The fastest intermediate shaft in our servo's gearbox turns at 2,620 rpm and carries 0.45 N m at worst. It needs its own pinion and a seat for the wheel that drives it. Stations are from the case's front face.

- Driven wheel: 60 teeth, module 0.4, 20°, shift −0.35, at 37.9 to 41.5, axis 14.2 mm away, ratio 60:11.
- Driving wheel: 2 mm wide, at 41.8 to 43.8, pressed on a round seat. Its ground bore is 3.475 mm.
- Ball bearings: 3 mm bore, at 35.1 to 37.6 and 44.1 to 46.6. The rear one comes with a plate that is screwed on last and must not load the balls endways.

The shaft must end before 47. It runs in grease inside a dry case. One per servo, 500 a year.

At 11.5 mm long this shaft is too small for a separate pinion, so teeth, seat and journals are cut from one bar of 420 stainless, then hardened and ground. A shift of +0.35 all but frees the eleven teeth from undercutting. Their tips are 5.48 mm across.

The teeth end at 41.8, and that shoulder stops the driving wheel. Its seat is 3.5 mm, which gives 0.025 mm of press in the bore. It is thinner than the 3.68 mm tooth root, so hobbing leaves it round.

All the torque passes the grinding groove beside the teeth, 3.3 mm across: 16 × 0.45 N m / (π × 3.3³) = 64 MPa of twist.

The journals are 2.99 mm, a slip fit. The seat ends at 44.0, 0.1 mm before the rear bearing, so screwing the plate down leaves the balls free. A 3.6 mm collar keeps the teeth off the front bearing's outer ring.

CAD program (build123d, mm):

```python
"""First pinion. Z runs rearward from the shaft's front end, which lies at station 35.1."""

import math
from typing import NamedTuple
from build123d import *

class Gear(NamedTuple):
    """Spur teeth of 20 degrees; backlash is taken off each tooth."""
    module: float
    teeth: int
    shift: float
    backlash: float = 0.03

    @property
    def pitch_r(self):
        return self.module * self.teeth / 2

    @property
    def tip_r(self):
        return self.pitch_r + self.module * (1 + self.shift)

    @property
    def root_r(self):
        return self.tip_r - 2.25 * self.module

    @property
    def base_r(self):
        return self.pitch_r * math.cos(PRESSURE)

    def half_tooth(self, r):
        """Half the angle that a tooth spans at radius r."""
        thick = self.module * (math.pi / 2 + 2 * self.shift * math.tan(PRESSURE)) - self.backlash
        roll = math.acos(min(1, self.base_r / r))
        return math.degrees(thick / (2 * self.pitch_r) + math.tan(PRESSURE) - PRESSURE - math.tan(roll) + roll)


class Step(NamedTuple):
    """A length of a shaft, up to station end."""
    d: float
    end: float
    ground: bool = False


class Bearing(NamedTuple):
    """ring: the outside of the inner ring."""
    bore: float
    outside: float
    width: float
    ring: float


PRESSURE = math.radians(20)
PINION_1 = Gear(0.4, 11, 0.35, 0.02)
GEAR_GAP = 0.3
OUTPUT_GEAR_Y, OUTPUT_GEAR_W = 13.4, 11.5
WHEEL_3_Y = OUTPUT_GEAR_Y + OUTPUT_GEAR_W + GEAR_GAP
WHEEL_3_W = 7.5
WEB_Y, WEB_T = WHEEL_3_Y + WHEEL_3_W + GEAR_GAP, 4.6
WEB_BACK_Y = WEB_Y + WEB_T
WHEEL_2_Y = WEB_BACK_Y + GEAR_GAP
WHEEL_2_W = 3.6
WHEEL_1_Y, WHEEL_1_W, WHEEL_1_SEAT = WHEEL_2_Y + WHEEL_2_W + GEAR_GAP, 2, 3.5
PLATE_Y = WHEEL_1_Y + WHEEL_1_W + GEAR_GAP
GEAR_1_BEARING = Bearing(3, 8, 2.5, 4.2)
END_PLAY = 0.1  # between the seat's end and the rear bearing, so that the plate's screws never load the balls
JOURNAL_PLAY = 0.01
SMALL_LEAD = 0.2
UNDERCUT_W, UNDERCUT = 0.6, 0.1
GEAR_1_COLLAR = 3.6
COLLAR_L = 0.2
PINION_1_Y, GEAR_1_JOURNAL = WEB_BACK_Y - GEAR_1_BEARING.width, GEAR_1_BEARING.bore - JOURNAL_PLAY
PINION_1_STEPS = (
    Step(GEAR_1_JOURNAL, WEB_BACK_Y, True), Step(GEAR_1_COLLAR, WEB_BACK_Y + COLLAR_L), Step(2 * PINION_1.tip_r, WHEEL_1_Y),
    Step(WHEEL_1_SEAT, PLATE_Y - END_PLAY, True), Step(GEAR_1_JOURNAL, PLATE_Y + GEAR_1_BEARING.width, True))


def polar(r, angle):
    return r * math.cos(math.radians(angle)), r * math.sin(math.radians(angle))


def half_section(points):
    """A sketch of (radius, z) points, to be revolved about Z."""
    with BuildSketch(Plane.XZ) as section:
        with BuildLine():
            Polyline(*dict.fromkeys(points), close=True)
        make_face()
    return section.sketch


def gear_outline(gear):
    """Involute teeth, the first on +X; they stand a little past the blank, which gives their tips."""
    start, end = max(gear.base_r, gear.root_r), gear.tip_r + 0.05 * gear.module
    radii = [start + (end - start) * share for share in (0, 0.12, 0.35, 0.65, 1)]
    step, foot = 360 / gear.teeth, gear.half_tooth(start)
    rising, falling = ([polar(r, side * gear.half_tooth(r)) for r in radii] for side in (-1, 1))
    with BuildLine() as tooth:
        Spline(*rising)
        Line(rising[-1], falling[-1])
        Spline(*falling)
        Polyline(*dict.fromkeys([falling[0], polar(gear.root_r, foot), polar(gear.root_r, step - foot), polar(start, step - foot)]))
    with BuildSketch() as outline:
        make_face([edge.rotate(Axis.Z, k * step) for k in range(gear.teeth) for edge in tooth.edges()])
    return outline.sketch


def stepped(start, steps, stock=0.0):
    """A shaft's outside as (radius, z), with its ends chamfered and grinding stock on its ground steps."""
    profile, z = [], 0
    for d, end, ground in steps:
        profile += [(d / 2 + stock * ground, z), (d / 2 + stock * ground, end - start)]
        z = end - start
    (first, _), (last, _), edge = profile[0], profile[-1], SMALL_LEAD + stock
    return [(first - edge, 0), (first, edge), *profile[1:-1], (last, z - edge), (last - edge, z)]


def undercuts(start, steps):
    """(diameter, z of the front flank) of the groove in which the grinding wheel runs out at each shoulder."""
    grooves = []
    for front, rear in zip(steps, steps[1:]):
        small = min(front, rear)
        if small.ground:
            grooves.append((small.d - 2 * UNDERCUT, front.end - start - UNDERCUT_W * (small is front)))
    return grooves


def make_toothed_shaft(gear, profile, grooves):
    length = profile[-1][1]
    with BuildPart() as shaft:
        revolve(half_section([(0, 0), *profile, (0, length)]), Axis.Z)
        extrude(gear_outline(gear), length, mode=Mode.INTERSECT)
        for d, z in grooves:
            with BuildSketch(Plane.XY.offset(z)):
                Circle(d)
                Circle(d / 2, mode=Mode.SUBTRACT)
            extrude(amount=UNDERCUT_W, mode=Mode.SUBTRACT)
    return shaft.part


gear = PINION_1
start = PINION_1_Y
steps = PINION_1_STEPS

result = make_toothed_shaft(gear, stepped(start, steps), undercuts(start, steps))
```
